This door closes the battery bay of a small drone and carries its tail skid. Origin on the ground midway between rotors, nose −y, z up, mm.

- Hinge: two 1.5 mm pins on y 17.5, z 26, inner ends at x ±8.3, fixed in ears that start at x ±12.3.
- Shell's rear edge: slopes from (y 29.7, z 33) to (48.3, 70.8); half width about 16.5 to 14.
- Ahead of that edge: the shell's flat underside at z 33; below it the belly housing, which ends at y 19.5, underside z 24.
- Catch on the shell: front face y 45.3, lower edge z 67.1, 12 wide.
- Battery: rear face y 30.4, z 34 to 45.8; a 12 mm wide tab reaches y 36.4 at the top.
- Skid: two 1.9 mm holes at (±6.1, 28.4), against z 26, in ears 2.8 mm thick, for 1.7 × 7 mm thread-forming screws.
- In a 1 m fall the battery pushes aft with 30 N, or the skid pushes up with 150 N at y 40.
- Opens by hand beyond 90°, without tools or loose pieces.
- 50,000 a year.

The battery's push decides where the door should hold it. A central rib meets the pack no higher than z 37, 11 mm above the hinge. The catch is 41 mm above it, so 30 N becomes about 8 N at the latch. The skid's push turns the door shut, but it also pries the skid off: it acts 9.8 mm behind the door's lower edge at y 30.2, and the screws hold only 1.8 mm ahead of that edge. They would carry 150 × 9.8 / 1.8 = 820 N, or 410 N each, and more as the edge gives way; their 2.8 mm of full thread in ABS strips at π × 1.7 × 2.8 × 24 = 360 N at best. So the door doesn't hold a skid with its foot at y 40 in this fall. I ask the skid's designer to bring the foot forward, to between y 25 and 30. There all of it stands under the skid's root, which bears on the door from y 23 to 30.2, so the push presses the skid on and the screws carry none of it. The foot's front corner, 7.5 mm behind the hinge and 26 mm below it, then stops the open door against the belly housing at 180 − 74 − 4 = 102°. It lands at y −9.5, just short of the power key, which starts at y −10. The brief's push moves with the foot, so the lead engineer has to agree to this; until the skid is changed, this need is missed. That fall still has to be tested, with the new skid. The door itself keeps its shape.

The latch is part of the ABS moulding. A straight finger 10 mm long and 1.2 mm thick, bent 1 mm to clear the catch, would strain 3 × 1.2 × 1 / (2 × 10²) = 1.8%, much for daily use. I fold it into a hairpin, so a second leg of 1.6 mm shares the bend. The barb has a square face, and its tab comes out through a window for a fingertip.

Walls are about 1 mm, with two ribs up to the latch. The knuckle turns freely on its pins, and with the new skid the door opens to 102°. Slides form the latch, its window and the pin holes.

CAD program (CadQuery, mm):

```python
"""Tail door."""

import math
import cadquery as cq

UP = 1
DOWN = -1
WALL, DRAFT = 1.0, 0.75
SLIP = 0.1
LEAD_IN = 0.3
LARGE_PILOT = 0.68
LARGE_BOSS = 1.9
PILOT_DEPTH = 4.7
EAR_Y = 6.1
HULL = [(-50, 15.2), (-25, 16.3), (5, 16.7), (28, 16.5), (41, 15.5), (55, 13.3)]  # y, half width
HULL_WIDEST = 48
BELLY_Z = 24
TUB_Z = 33
DECK_Z = 70.8
TAIL_Y, TAIL_Z, TAIL_SLOPE, TAIL_BULGE = 27.3, 26, 0.49, 3
HINGE_Y = 17.5
HINGE_Z = 26
KNUCKLE_R = 2
KNUCKLE_X = 12.1
PIN_R = 0.75
PIN_X = 8.3
SKID_Y = 28.4
LATCH_Y, LATCH_Z, LATCH_W, LATCH_T, LATCH_GAP, LATCH_FOOT, LATCH_TAB_Y = 35, 65.6, 10, 1.2, 3.2, 1.6, 52.1  # the hairpin's bend, its upper leg, its lower leg and the tab's end
LATCH_BARB = 1.3
LATCH_LEAD = 20
CATCH_Y = 45.3
WINDOW_HALF, WINDOW_TOP = 7, 68.4  # in the door, round the latch's tab
PACK_L = 57
PACK_Y = -26.6
PACK_Z = TUB_Z + WALL


def tan(degrees):
    return math.tan(math.radians(degrees))


def peg(r, tip, root, at=(0, 0), draft=DRAFT):
    """A boss or core pin along z: radius r at its tip, widening to its root."""
    h, start, way = abs(root - tip), cq.Vector(*at, tip), cq.Vector(0, 0, root - tip)
    if draft:
        solid = cq.Solid.makeCone(r, r + h * tan(draft), h, start, way)
    else:
        solid = cq.Solid.makeCylinder(r, h, start, way)
    return cq.Workplane(obj=solid)


def lead_in(r, z, side):
    """The chamfer of a hole whose mouth, at z, looks up or down."""
    return peg(r - SLIP, z - side * (LEAD_IN + SLIP), z + side * SLIP, draft=45)


def fin(xs, ys, tip, root, draft=DRAFT):
    """A rib or block along z: xs by ys at its tip, widening to its root."""
    (x0, x1), (y0, y1) = sorted(xs), sorted(ys)
    g = abs(root - tip) * tan(draft)
    return (
        cq.Workplane("XY", origin=((x0 + x1) / 2, (y0 + y1) / 2, tip))
        .rect(x1 - x0, y1 - y0)
        .workplane(offset=root - tip)
        .rect(x1 - x0 + 2 * g, y1 - y0 + 2 * g)
        .loft(ruled=True)
    )


def across(points, x0=-120, x1=120):
    """A side profile of (y, z) corners, drawn through from x0 to x1."""
    return cq.Workplane("YZ", origin=(x0, 0, 0)).polyline(points).close().extrude(x1 - x0)


def tail_y(z):
    return TAIL_Y + TAIL_SLOPE * (z - TAIL_Z)


def hull(side, wall=0):
    """The fuselage's plan, with the draft of the shell above or below the split."""
    outlines = []
    for z in (BELLY_Z - 8, DECK_Z + 8):
        inset = wall + side * (z - HULL_WIDEST) * tan(DRAFT)
        left, right = ([(s * (half - inset), y) for y, half in HULL] for s in (1, -1))
        outline = (
            cq.Workplane("XY", origin=(0, 0, z))
            .spline(left)
            .lineTo(*right[-1])
            .spline(right[-2::-1], includeCurrent=True)
            .close()
        )
        outlines.append(outline.val())
    return cq.Workplane(obj=cq.Solid.makeLoft(outlines, True))


def pin_hole(s, r, inner, mouth, reach):
    """A hole for one of the door's pins, from x = inner out to reach, with a chamfer at its mouth."""
    return (
        peg(r, inner, reach, draft=0)
        .union(lead_in(r, mouth, UP))
        .rotate((0, 0, 0), (0, 1, 0), s * 90)
        .translate((0, HINGE_Y, HINGE_Z))
    )


def tail(inset=0):
    """All that lies ahead of the door's arched, leaning face."""
    y, reach = tail_y(TAIL_Z - 2) - inset, 16.6
    outline = (
        cq.Workplane("XY", origin=(0, 0, TAIL_Z - 2))
        .moveTo(-reach - 1, y - 0.35)
        .threePointArc((0, y + TAIL_BULGE), (reach + 1, y - 0.35))
        .lineTo(reach + 1, -20)
        .lineTo(-reach - 1, -20)
        .close()
    )
    lean = cq.Vector(0, TAIL_SLOPE, 1).normalized() * 58
    return cq.Workplane(obj=cq.Solid.extrudeLinear(outline.val(), [], lean))


def door_skin():
    front, cheek = HINGE_Y + KNUCKLE_R + 0.4, TUB_Z - 0.2 + WALL - WALL
    side = [
        (front, TAIL_Z),
        (60, TAIL_Z),
        (60, DECK_Z - 0.2),
        (tail_y(DECK_Z - 0.2) - WALL, DECK_Z - 0.2),
        (tail_y(cheek) - WALL, cheek),
        (front + 0.15, cheek),
    ]
    return across(side, -20, 20).intersect(hull(DOWN)).intersect(tail())


def door_ribs():
    """They stiffen the door from its cheeks to the latch, clear of the battery."""
    y, top = PACK_Y + PACK_L + 0.4, WINDOW_TOP
    side = across([(y, TAIL_Z), (y + 0.15, PACK_Z + 8), (tail_y(LATCH_Z) - 3, LATCH_Z - 2), (tail_y(top) + TAIL_BULGE - 1.5, top), (60, top), (60, TAIL_Z)], -12, 12)
    return [side.intersect(fin((s * 8.7, s * 9.3), (20, 70), top + 1, TAIL_Z - 1, 0.55)) for s in (1, -1)]


def door_room():
    above = cq.Workplane("XY", origin=(0, 0, TAIL_Z + WALL)).box(80, 160, 80, centered=(True, True, False))
    room = hull(DOWN, WALL).intersect(tail(WALL * 1.12)).intersect(above)
    for s in (1, -1):
        room = room.cut(peg(LARGE_BOSS, TAIL_Z + PILOT_DEPTH + 0.6, TAIL_Z, (s * EAR_Y, SKID_Y)))
    room = room.cut(fin((-0.5, 0.5), (PACK_Y + PACK_L + 0.15, 45), PACK_Z + 3, TAIL_Z))  # keeps the battery home, near the hinge
    for rib in door_ribs():
        room = room.cut(rib)
    return room


def knuckle_cores():
    """Pockets that keep the knuckle's wall even."""
    return [fin((x - 3, x + 3), (HINGE_Y - 0.6, HINGE_Y + 0.6), HINGE_Z - 0.7, HINGE_Z + KNUCKLE_R + 0.5) for x in (-3.6, 3.6)]


def door_knuckle():
    knuckle = (
        cq.Workplane("YZ", origin=(0, HINGE_Y, HINGE_Z))
        .moveTo(KNUCKLE_R, 0)
        .lineTo(KNUCKLE_R + 1, 0)
        .lineTo(KNUCKLE_R + 1, WALL)
        .lineTo(math.sqrt(KNUCKLE_R**2 - WALL**2), WALL)
        .threePointArc((-KNUCKLE_R, 0), (KNUCKLE_R, 0))
        .close()
        .extrude(KNUCKLE_X - 0.1, both=True)
    )
    for core in knuckle_cores():
        knuckle = knuckle.cut(core)
    return knuckle


def knuckle_hole(s, reach=KNUCKLE_X + 1):
    return pin_hole(s, PIN_R + 0.06, PIN_X - 0.5, KNUCKLE_X - 0.1, reach)


def latch_level(z, y, side):
    """A face of the latch that lies at z by the bend, and rises or falls aft by its draft."""
    return y, z + side * (y - LATCH_Y) * tan(0.6)


def door_latch():
    """A hairpin spring with a square barb, which a pull draws deeper behind the catch: it bears 20 N. About 2 N down on its tab, outside the door, free it."""
    top, inner = LATCH_Z + LATCH_T, LATCH_Z - LATCH_GAP
    low, face = inner - LATCH_FOOT, CATCH_Y - 0.15
    root = lambda z: tail_y(z) + TAIL_BULGE - 0.7
    barb = [(face - 0.5 - LATCH_BARB / tan(LATCH_LEAD), top), (face - 0.5, top + LATCH_BARB), (face, top + LATCH_BARB), (face, top)]
    latch = (
        cq.Workplane("YZ")
        .polyline([(LATCH_Y, top), *barb, (LATCH_TAB_Y, top - 0.1), latch_level(LATCH_Z, LATCH_TAB_Y, UP), (LATCH_Y, LATCH_Z)])
        .threePointArc((LATCH_Y - LATCH_GAP / 2, (LATCH_Z + inner) / 2), (LATCH_Y, inner))
        .lineTo(*latch_level(inner, root(inner), DOWN))
        .lineTo(*latch_level(low, root(low), DOWN))
        .lineTo(LATCH_Y, low)
        .threePointArc((LATCH_Y - (top - low) / 2, (top + low) / 2), (LATCH_Y, top))
        .close()
        .extrude(LATCH_W, both=True)
    )
    ends = [(LATCH_Y - 4, LATCH_W / 2), (LATCH_TAB_Y + 1, LATCH_W / 2 - 0.3)]
    frames = [[(-half, y, low - 1), (half, y, low - 1), (half - 0.1, y, top + 2), (0.1 - half, y, top + 2)] for y, half in ends]
    return latch.intersect(cq.Solid.makeLoft([cq.Wire.makePolygon(frame, close=True) for frame in frames], True))


def latch_window(reach=LATCH_TAB_Y + 2):
    y = CATCH_Y + 0.3
    frames = []
    for at in (y, reach):
        z, g = latch_level(LATCH_Z - LATCH_GAP, at, DOWN)[1], (at - y) * tan(DRAFT)
        frames.append([(-WINDOW_HALF - g, at, z), (WINDOW_HALF + g, at, z), (WINDOW_HALF + g, at, WINDOW_TOP + g), (-WINDOW_HALF - g, at, WINDOW_TOP + g)])
    return cq.Workplane(obj=cq.Solid.makeLoft([cq.Wire.makePolygon(frame, close=True) for frame in frames], True))


def door_openings():
    pilots = [peg(LARGE_PILOT, TAIL_Z + PILOT_DEPTH + 0.8, TAIL_Z - 1, (s * EAR_Y, SKID_Y), 0) for s in (1, -1)]
    x0, x1, z = 4.6, 7.4, 36
    y = tail_y(z) + TAIL_BULGE - 1.4
    vents = [fin((s * x0, s * x1), (y, y + 1), z + 4, z - 4, 0).intersect(tail(-0.5)).cut(tail(WALL * 1.12 + 0.3)) for s in (1, -1)]
    return pilots + vents


door = door_skin().cut(door_room()).cut(latch_window()).union(door_knuckle()).union(door_latch())
for opening in door_openings() + [knuckle_hole(s) for s in (1, -1)]:
    door = door.cut(opening)

result = door
```
